A microscope has two rotary controls: a lamp selector with clicks 30 degrees apart, and a dimmer. Both take this knob, so 20,000 are needed a year.

Measured from the panel's outer face, each control has an M7 bush that ends at 4 mm, with a nut 10 mm across flats and 2 mm thick. The 6 mm shaft ends at 12.2 mm. From 5 mm upward it has a flat, 1.5 mm from its axis.

The knob must cover the nut, clear the panel and show its position. The selector's marks on the panel begin 14 mm from the axis and must stay visible. Its clicks take up to 60 N mm, turned with two fingers. An aluminium disc, 13 x 0.5 mm, is glued into the top as decoration. The knob must come off again for repair. It is used indoors and does not touch samples.

The knob is moulded in ABS, which forms grip, pointer and shaft seat in one shot. Only the M3 hole for its set screw is drilled and tapped afterwards.

The grip is 20 mm wide, so the selector's 60 N mm need 60 / 10 = 6 N at the rim. Eight flutes keep fingers from slipping. A 23.5 mm skirt hides the nut and ends 2.2 mm short of the marks. The pointer is a 0.8 mm groove from the top down to the skirt.

Inside, the knob is hollow around a central boss. That makes room for nut and bush, and keeps the outer wall at 2 to 3 mm instead of a solid 20 mm that would sink. The boss starts 5.5 mm up.

Its D-shaped bore has 0.15 mm of play and holds the shaft over 6.2 mm. The flat carries the torque. The screw presses on it, takes up the play and lets the knob come off. The bore's closed end rests on the shaft, which keeps the skirt 0.5 mm off the panel.

The part in FreeCAD (millimetres):

```python
"""Control knob; z = 0 is the skirt's lower edge, 0.5 mm above the panel's outer face."""

import FreeCAD as App
import Part
from FreeCAD import Vector

CAP_T = 0.5
DIAL_SKIRT = 23.5
DIAL_D = 20
DIAL_H = 14
DIAL_FLUTES = 8
DIAL_CAP = 13
DIAL_SHAFT = 6
DIAL_FLAT = 1.5
DIAL_SCREW = Vector(0, DIAL_D / 2, 8.6)
Z = Vector(0, 0, 1)


def turn(points):
    """Revolves a profile of (r, z)."""
    section = [Vector(x, 0, z) for x, z in points]
    return Part.Face(Part.makePolygon(section + section[:1])).revolve(Vector(), Z, 360)


def flatted(d, flat, height):
    """A shaft with one flat, toward +y."""
    shaft = Part.makeCylinder(d / 2, height)
    return shaft.cut(Part.makeBox(d, d, height, Vector(-d / 2, flat, 0)))


cast = False

r, top = DIAL_D / 2, DIAL_H
knob = turn([(0, 5.5), (4.6, 5.5), (4.8, top - 2.3), (r - 3.1, top - 2.3), (r - 2.7, 3), (DIAL_SKIRT / 2 - 2, 0), (DIAL_SKIRT / 2, 0), (DIAL_SKIRT / 2 - 0.1, 2.5), (r, 4.5),
             (r - 0.4, top - 0.8), (r - 1.4, top), (DIAL_CAP / 2 + 0.1, top), (DIAL_CAP / 2 + 0.1, top - CAP_T), (0, top - CAP_T)])

flute = Part.makeCone(3.7, 4.1, top, Vector(r + 3, 0, 4.5))
for i in range(DIAL_FLUTES):
    knob = knob.cut(flute.rotated(Vector(), Z, (i + 0.5) * 360 / DIAL_FLUTES))

# pointer
points = [(-DIAL_CAP / 2 - 0.7, top - 0.3), (1.5 - r, top - 0.3), (0.7 - r, top - 1), (0.3 - r, 4.4), (0.3 - DIAL_SKIRT / 2, 2.3), (-DIAL_SKIRT, 2.3),
          (-DIAL_SKIRT, top), (-DIAL_CAP / 2 - 0.7, top)]
section = [Vector(-0.4, y, z) for y, z in points]
pointer = Part.Face(Part.makePolygon(section + section[:1])).extrude(Vector(0.8, 0, 0))
knob = knob.cut(pointer)

# boss for the set screw
boss = Part.makeCone(2.6, 2.8, top - 7.8, Vector(0, 5.8, 5.5))
knob = knob.fuse(boss).removeSplitter()

knob = knob.cut(flatted(DIAL_SHAFT + 0.15, DIAL_FLAT + 0.08, top - 2.3))
if not cast:
    knob = knob.cut(Part.makeCylinder(3 / 2, r - DIAL_FLAT, DIAL_SCREW, Vector(0, -1, 0)))

result = knob.removeSplitter()
Part.show(result)
```
